The handle of a car-charging connector is split lengthwise. This half receives the inner parts before the other closes it. Datum (mm): x from the mating face, y toward the latch, z from the seam.
- Nose: flange 48 across, x 37.2 to 40.2; shank 44, narrowing to 43.6 at x 62; key 5 wide.
- Latch lever, 13 wide, on a 3 x 30 pin at (70,27); both halves share its 200 N.
- Latch spring, 6 across, centred on the seam at (113,20).
- Microswitch, 6.4 thick, centred on the seam: 2.35 holes at (130.5,2.1), (133.1,11.2).
- Cable, 15.5 across, clamped against 200 N at (178,-10.5), sloping 25°; clamp screws 25 apart.
- Cores held together at (104,0), clear of the lever.
- Rubber boot, neck 28, at (216,-32.5), sloping 35°.
- Cap cord, 4 across, leaving the belly at x 89.
- 230 V inside; outdoors, -30 to 40 °C.
- 30,000 a year.

Everything is laid into this half from the seam, so each seat must be open toward it. The openings for nose, lever, boot and cord are notches in the rim, and the half leaves its mould without slides. I use PC-ABS V0: tough when dropped, flame retardant and easy to mould with a 2.5 mm skin.

Two ribs, 15 mm apart, are bored 0.1 mm larger than the nose's shank and take its bending. A keyway stops it twisting. The pin sits in a boss with about 7.5 mm of bearing. Half of 200 N on 3 x 7.5 mm is 4.4 MPa if evenly spread.

The cable lies on two thin ribs bored 13.8 mm, which bite into the jacket. Two bosses beside them take the clamp's screws. A slotted fork holds the cores, and two pegs carry the switch.

The spring stands right on the seam. Its seat therefore runs on 3 mm past it, before a 2 mm ramp, so that no coil rests on a joint. Five low spigots locate the other half.

The part in CadQuery (millimetres):

```python
"""Handle upper half."""

from math import cos, radians, sin
import cadquery as cq

SLOPE = 0.01  # draft of moulded faces
WALL = 2.5
CLAMP_D = 13.8
FORK_T = 1.6
PILOT = {2.2: 1.9, 2.9: 2.45, 3.5: 3}  # holes for thread-forming screws
NOSE_D = 43.8
NOSE_L = 33.5
NOSE_BACK = 42
NOSE_FLANGE_D = 48
NOSE_FLANGE = (37.2, 40.2)
SHANK_D, SHANK_END, SHANK_KEY_W = 44, 62, 5  # the part of the nose that the handle grips
NOSE_KEY_W, NOSE_KEY_R = 4.5, 25
HANDLE = [  # belly x, y; back x, y; half thickness; drop and half width of the shoulder
    (30, -28, 30, 41.5, 27.5, 1, 13),
    (52, -27.5, 52, 43.5, 27.5, 1, 13),
    (76, -25.5, 78, 45.5, 26.5, 1.5, 12.5),
    (98, -22, 103, 43, 24, 3, 12),
    (119, -18.5, 130, 34.5, 21.5, 5, 13),
    (139, -20.5, 153, 26, 20.5, 6, 14),
    (158, -25.5, 175, 16, 20, 6, 14),
    (176, -33, 195, 5, 20, 6, 14),
    (192, -42, 214, -6.5, 20.5, 6, 14.5),
    (207, -52, 231, -17.5, 21, 6, 15),
]
TAIL = cq.Location((216, -32.5, 0), (0, 0, 1), -35)
CLAMP = cq.Location((178, -10.5, 0), (0, 0, 1), -25)
CLAMP_PITCH = 25
CRADLE_PITCH = 4.2
LOOM_FORK, LOOM_SLOT = (104, 0, 9), 10.6  # keeps the cores off the latch and out of the seam
GRIP_SCREWS = [(68, -21), (112, -14), (152, 20), (194, -36.5), (207, -8.5)]
HOOD_SCREWS, HOOD_RIB_D, HOOD_RIB_H = [(45, 42), (83, 44)], 7.4, 13
HOOD_SLOT = (54, 79)
HANDLE_DRAINS = [(48, -33, 52, -23), (75, -31, 79, -22), (197.5, -51, 201.5, -42)]
TETHER_X, TETHER_D = 89, 4
BOOT_NECK_D = 28
PIVOT, PIVOT_D, PIVOT_L, LIFT = (70, 27), 3, 30, 4.3
LEVER_W, LEVER_FOOT, LEVER_END = 13, 28.5, 139
SHELF = PIVOT[1] - (LEVER_END - PIVOT[0]) * sin(radians(LIFT)) - (PIVOT[1] - LEVER_FOOT) * cos(radians(LIFT))  # stops the pressed lever
SPRING_X = 113
SPRING_FOOT = 20
SPRING_D = 6
CAM_R = 56
CAM_ANGLE = 16
CAM_W = 4
CAM_FRONT = 120.3
CAM_PLAY = 0.1
SWITCH_T = 6.4
SWITCH_PITCH = 9.5
PLUNGER_X = -2.5
PLUNGER_TIP = 8.9
SWITCH_SEAT = cq.Location((*PIVOT, 0), (0, 0, 1), -CAM_ANGLE) * cq.Location(
    (CAM_R + CAM_PLAY + PLUNGER_TIP, PLUNGER_X, 0), (0, 0, 1), 90
)  # the plunger points at the pivot
SWITCH_POSTS = [SWITCH_SEAT * cq.Location((x, 0, 0)) for x in (-SWITCH_PITCH / 2, SWITCH_PITCH / 2)]
CLAMP_SCREWS = [CLAMP * cq.Location((0, y, 0)) for y in (-CLAMP_PITCH / 2, CLAMP_PITCH / 2)]
CRADLE_RIBS = [CLAMP * cq.Location((x, 0, 0)) for x in (-CRADLE_PITCH / 2, CRADLE_PITCH / 2)]


def at(places, tool):
    """Copies of a tool at points (x, y) or locations."""
    return cq.Workplane("XY").pushPoints(places).eachpoint(lambda loc: tool.val().moved(loc), True)


def turned(*profile):
    """A profile of (radius, z) revolved about z."""
    return cq.Workplane("XZ").polyline(profile).close().revolve(360, (0, 0, 0), (0, 1, 0))


def post(d, start, end, slope=SLOPE):
    """A boss or core pin along z, d across at start, which widens toward end by slope."""
    return turned((0, start), (d / 2, start), (d / 2 + abs(end - start) * slope, end), (0, end))


def along_x(tool):
    return tool.rotate((0, 0, 0), (0, 1, 0), 90)


def oblong(x0, y0, x1, y1, r=0):
    return [(x0, y0, r), (x1, y0, r), (x1, y1, r), (x0, y1, r)]


def outline(corners, z, inset=0):
    """The wire at z through counter-clockwise corners (x, y, radius), with its edges moved in by inset."""
    points, radii = [], []
    for before, (x, y, r), after in zip(corners[-1:] + corners, corners, corners[1:] + corners):
        a = cq.Vector(x - before[0], y - before[1], 0).normalized()
        b = cq.Vector(after[0] - x, after[1] - y, 0).normalized()
        points.append(cq.Vector(x, y, z) + cq.Vector(0, 0, 1).cross(a + b) * (inset / (1 + a.dot(b))))
        radii.append(r and r - (inset if a.cross(b).z > 0 else -inset))
    wire = cq.Wire.makePolygon(points, close=True)
    for point, r in zip(points, radii):
        if r:
            corner = min(wire.Vertices(), key=lambda v: (v.Center() - point).Length)
            wire = wire.fillet2D(r, [corner])
    return wire


def tiers(corners, *levels):
    """A drafted or bevelled block through levels of (z, inset), or (z, inset, other corners)."""
    wires = [outline(other[0] if other else corners, z, inset) for z, inset, *other in levels]
    return cq.Workplane(obj=cq.Solid.makeLoft(wires, True))


def drafted(corners, start, end, slope=SLOPE):
    """A rib or pocket with that outline at start, which widens toward end by slope."""
    return tiers(corners, (start, 0), (end, -abs(end - start) * slope))


def wire_slot(width, depth):
    """A wire that runs along x is pressed down into it, past a lead-in."""
    r, mouth = width / 2, width / 2 + depth * SLOPE
    lead_in = [(r, 0), (mouth, depth - 1.5), (mouth + 0.8, depth), (-mouth - 0.8, depth), (-mouth, depth - 1.5), (-r, 0)]
    return (
        cq.Workplane("YZ")
        .circle(r)
        .extrude(2 * FORK_T, both=True)
        .union(cq.Workplane("YZ").polyline(lead_in).close().extrude(2 * FORK_T, both=True))
    )


def fork(width, left, right, top, foot):
    """A rib across a wire, with its slot."""
    return drafted(oblong(-FORK_T / 2, left, FORK_T / 2, right), top, foot).cut(wire_slot(width, top))


def handle_body(wall):
    """Half of the handle's form, wall under its skin, from 2 below the seam."""
    sections = []
    for x0, y0, x1, y1, half, drop, shoulder in HANDLE:
        across = cq.Vector(x1 - x0, y1 - y0, 0)
        back, high = across.Length - wall, half - wall
        edge = (across.Length - drop - 0.85 * wall, shoulder - 0.6 * wall)
        section = (
            cq.Workplane("XY")
            .bezier([(wall, -2), (wall, 0.55 * high), (half - 0.55 * high, high), (half, high)])
            .bezier([(half, high), (half + 0.55 * (edge[0] - half), high), edge])
            .bezier([edge, (back, 0.6 * edge[1]), (back, -2)])
            .close()
        )
        # belly and crown are one smooth curve up to the shoulder
        face = cq.Compound.makeCompound([cq.Face.makeFromWires(section.val())]).clean().Faces()[0]
        plane = cq.Plane((x0, y0, 0), across, across.cross(cq.Vector(0, 0, 1)))
        sections.append(face.outerWire().moved(cq.Location(plane)))
    body = cq.Workplane(obj=cq.Solid.makeLoft(sections))
    tail = [(*(TAIL * cq.Location((0, y, 0))).toTuple()[0][:2], 0) for y in (-50, 120)]
    ends = tiers([(NOSE_L, 70, 0), (NOSE_L, -70, 0), *tail], (-3, 1.35 * wall), (30, 1.35 * wall + 33 * SLOPE))
    return body.intersect(ends)


def lever_way(x0, y0, x1, y1):
    return drafted(oblong(x0, y0, x1, y1), LEVER_W / 2 + 0.5, -3)


def handle_openings():
    """Notches in the rim for nose, key, hook, sight slot, thumb pad, boot, tether and three drains."""
    return [
        along_x(post(NOSE_D + 0.5, 30, 38, 0)),
        drafted(oblong(30, -NOSE_KEY_R - 0.8, 38, -15), NOSE_KEY_W / 2 + 0.5, -3),
        lever_way(30, LEVER_FOOT, 38, 39),
        drafted(oblong(HOOD_SLOT[0], 39.5, HOOD_SLOT[1], 50), 1.5, -3),
        lever_way(99.5, 25, LEVER_END + 1, 50),
        at([TAIL], along_x(post(BOOT_NECK_D, -5, 3, 0))),
        post(TETHER_D - 0.6, 17, 30, 0).rotate((0, 0, 0), (1, 0, 0), 90).translate((TETHER_X, 0, 0)),
        *(drafted(oblong(*slot), 1.2, -3) for slot in HANDLE_DRAINS),
    ]


def handle_shell():
    """What both halves share: skin, hood ribs, screw bosses, two ribs and a keyway for the nose, latch shelf, pivot boss and switch posts."""
    top = SHELF - LEVER_W / 2 * SLOPE
    under, seat, left, right, rear = top - 1.6, SPRING_FOOT - SPRING_D / 2 * SLOPE, SPRING_X - 3.5, SPRING_X + 3.5, LEVER_END + 1.6
    shelf = [(SHANK_END - 2, under), (left - 1.6, under), (left - 1.6, seat - 1.6), (right + 1.6, seat - 1.6), (right + 1.6, under), (rear + 1.6, under), (rear + 1.6, 36),
             (rear, 36), (rear, top), (right, top), (right, seat), (left, seat), (left, top), (SHANK_END - 2, top)]
    start, end, key = NOSE_FLANGE[1] - 0.2, SHANK_END + 0.5, SHANK_KEY_W / 2 + 0.05
    keyway = [(start, -key, 0), (end, (end - start) * SLOPE - key, 0), (end, key - (end - start) * SLOPE, 0), (start, key, 0)]
    pivot_boss = [(-3.5, -4.5, 0), (3.5, -4.5, 0), (3.5, 3.5, 3), (-3.5, 3.5, 3)]
    ribs = (
        drafted([(x, y, 0) for x, y in shelf], -1, 30)
        .union(at([(NOSE_FLANGE[1] + 0.3, 0), (SHANK_END - 3.3, 0)], drafted(oblong(0, -32, 2.8, 27), -1, 30)))
        .union(drafted(oblong(NOSE_BACK, -key - 2, SHANK_END - 2, key + 2), SHANK_D / 2 - 2, 30))
        .cut(along_x(post(SHANK_D + 0.1, start, end, -SLOPE)))
        .cut(drafted(keyway, NOSE_FLANGE_D / 2 + 0.1, 19))
        .cut(drafted(oblong(CAM_FRONT - 1.3, 18, PIVOT[0] + CAM_R + 2, 25), CAM_W / 2 + 0.6, -3))
        .union(at(GRIP_SCREWS, post(8.6, -1, 30)))
        .union(at(HOOD_SCREWS, post(HOOD_RIB_D - 0.2, -1, 30)))
        .union(at([PIVOT], drafted(pivot_boss, LEVER_W / 2 + 0.2, 30)))
        .union(at(SWITCH_POSTS, post(3.8, SWITCH_T / 2 + 0.1, 30)))
    )
    room = handle_body(WALL).cut(ribs)
    hood_rib = turned((0, -1), (HOOD_RIB_D / 2, -1), (HOOD_RIB_D / 2 - 0.15, HOOD_RIB_H - 1), (HOOD_RIB_D / 2 - 1.5, HOOD_RIB_H), (0, HOOD_RIB_H))
    return (
        handle_body(0)
        .union(at(HOOD_SCREWS, hood_rib))
        .cut(room)
        .cut(at([PIVOT], post(PIVOT_D, PIVOT_L / 2 + 0.3, 0)))
        .cut(at([PIVOT], post(2.2, PIVOT_L / 2 + 4, 0)))
        .cut(at([PIVOT], post(PIVOT_D, LEVER_W / 2 + 1, LEVER_W / 2, 0.6)))
        .intersect(cq.Workplane("XY").box(600, 600, 60, centered=(True, True, False)))
    )


# the cable clamp's cradle and the fork for the cores
cradle = (
    at(CRADLE_RIBS, drafted(oblong(-0.8, -25, 0.8, 25), 0, 30))
    .union(at(CLAMP_SCREWS, post(6.4, 0, 30)))
    .cut(at([CLAMP], along_x(post(CLAMP_D, -4, 4, 0))))
    .union(fork(LOOM_SLOT, -9, 9, LOOM_FORK[2], -20).rotate((0, 0, 0), (1, 0, 0), 180).translate(LOOM_FORK))
    .intersect(handle_body(1.8))
)

# the spring's seat reaches across the seam and ends in a ramp
spring_seat = tiers(oblong(-3, -1.6, 3, 0), (1, 0.04), (-3, 0.08), (-5, 0.1, oblong(-3, -1.6, 3, -0.7)))

half = (
    handle_shell()
    .union(cradle)
    .cut(at(CLAMP_SCREWS, post(PILOT[2.9], 0, 10.8, -SLOPE)))
    .union(at(GRIP_SCREWS, post(5.2, 0, -1, -SLOPE)))  # spigots locate the other half
    .cut(at(GRIP_SCREWS, post(PILOT[2.9], -1, 7.5, -SLOPE)))
    .cut(at(HOOD_SCREWS, post(PILOT[2.2], 0, 10, -SLOPE)))
    .union(at(SWITCH_POSTS, post(2.2, SWITCH_T / 2 + 0.1, -2.5, -SLOPE)))
    .union(at([(SPRING_X, SPRING_FOOT)], spring_seat))
)
for opening in handle_openings():
    half = half.cut(opening)

result = half
```
